Nine of these join the coils of a servo motor, 180,000 a year in all. Each connects a 2.5 mm wire at a radius of 57.0 mm to another at 73.9 mm, 67.6° further round, and all nine lie in one plane on an insulating ring, turned 30° from one to the next, without touching. The wires stand 2.0 mm out of the ring and are soldered on top; the current is 32.8 A continuous and 84 A for 3 s at 200 V, and everything is then potted.

A flat bar that climbs outward as it goes round lets all nine share one layer. Plain arcs at one radius would run into the next wires on that circle.

The link is stamped from 1.5 mm copper strip and tinned for soldering. At 4.5 mm wide it has 6.75 mm², so it carries 4.9 A/mm². The thickness leaves 0.5 mm of each wire standing out for the solder.

Each end widens to a 6.4 mm eye round a 2.7 mm hole. The copper beside the hole is still 3.7 x 1.5 = 5.5 mm², more than the wire itself. An eye comes within 1.8 mm of the neighbouring bar, and the potting fills that gap.

The part in CadQuery (millimetres):

```python
"""Coil link."""

import math
import cadquery as cq

SLOTS = 12
TOOTH_W = 15
TOOTH_TO = 73.7
PAPER = 0.25
WIRE_ROOM = 2.6
ROWS, ROW_PITCH, LAYER_PITCH = 13, 1.32, 2.24  # the wire moves on by a row at each end of the tooth, and lies in the grooves of the layer below
WINDING = (range(0, 13), range(12, 1, -1), range(2, 13), range(12, 7, -1))  # each layer's rows, left and right of the tooth in turn: 40 passes, 20 turns
JOG = 5.2
LINK_T = 1.5
LINK_W = 4.5
LEAD_EYE = (6.4, 2.7)


def polar(radius, degrees):
    return radius * math.cos(math.radians(degrees)), radius * math.sin(math.radians(degrees))


def turned_by(point, degrees):
    (c, s), (x, y) = polar(1, degrees), point
    return x * c - y * s, x * s + y * c


PASSES = [(layer, (-1) ** (row + layer + 1) * (TOOTH_W / 2 + PAPER + WIRE_ROOM / 2 + layer * LAYER_PITCH), TOOTH_TO - PAPER - WIRE_ROOM / 2 - (ROWS - 1 - row) * ROW_PITCH)
          for layer, rows in enumerate(WINDING) for row in rows]
COIL_START, LAST_PASS = PASSES[0][1:], PASSES[-1][1:]
COIL_END = tuple(v * (1 + JOG / math.hypot(*LAST_PASS)) for v in LAST_PASS)
TOOTH_PITCH = 360 / SLOTS
STATOR_ANGLE = math.degrees(math.atan2(*COIL_END))  # it brings one coil's end to the top, under the connector block
START_R, END_R = (math.hypot(*p) for p in (COIL_START, COIL_END))
START_X, START_Y = turned_by(COIL_START, STATOR_ANGLE)
START_ANGLE = math.degrees(math.atan2(START_Y, START_X))
COIL_SPAN = 90 + 3 * TOOTH_PITCH - START_ANGLE


def link(way, eyes):
    """A flat copper bar through the three points of an arc, with its eyes (place, sizes)."""
    centre = cq.Edge.makeThreePointArc(*(cq.Vector(*p) for p in way)).arcCenter()
    radius = math.hypot(way[0][0] - centre.x, way[0][1] - centre.y)

    def side(offset):
        k = 1 + offset / radius
        return [(centre.x + (x - centre.x) * k, centre.y + (y - centre.y) * k) for x, y in way]

    near, far = side(-LINK_W / 2), side(LINK_W / 2)
    bar = (
        cq.Workplane("XY")
        .moveTo(*near[0])
        .threePointArc(near[1], near[2])
        .lineTo(*far[2])
        .threePointArc(far[1], far[0])
        .close()
        .extrude(LINK_T)
    )
    for place, (outside, _) in eyes:
        bar = bar.union(cq.Workplane("XY").center(*place).circle(outside / 2).extrude(LINK_T))
    for place, (_, hole) in eyes:
        bar = bar.cut(cq.Workplane("XY").center(*place).circle(hole / 2).extrude(LINK_T))
    return bar


def spiral(inner, outer, span):
    return [polar(inner, -span / 2), ((inner + outer) / 2, 0), polar(outer, span / 2)]


way = spiral(START_R, END_R, COIL_SPAN)

result = link(way, [(way[0], LEAD_EYE), (way[2], LEAD_EYE)])
```
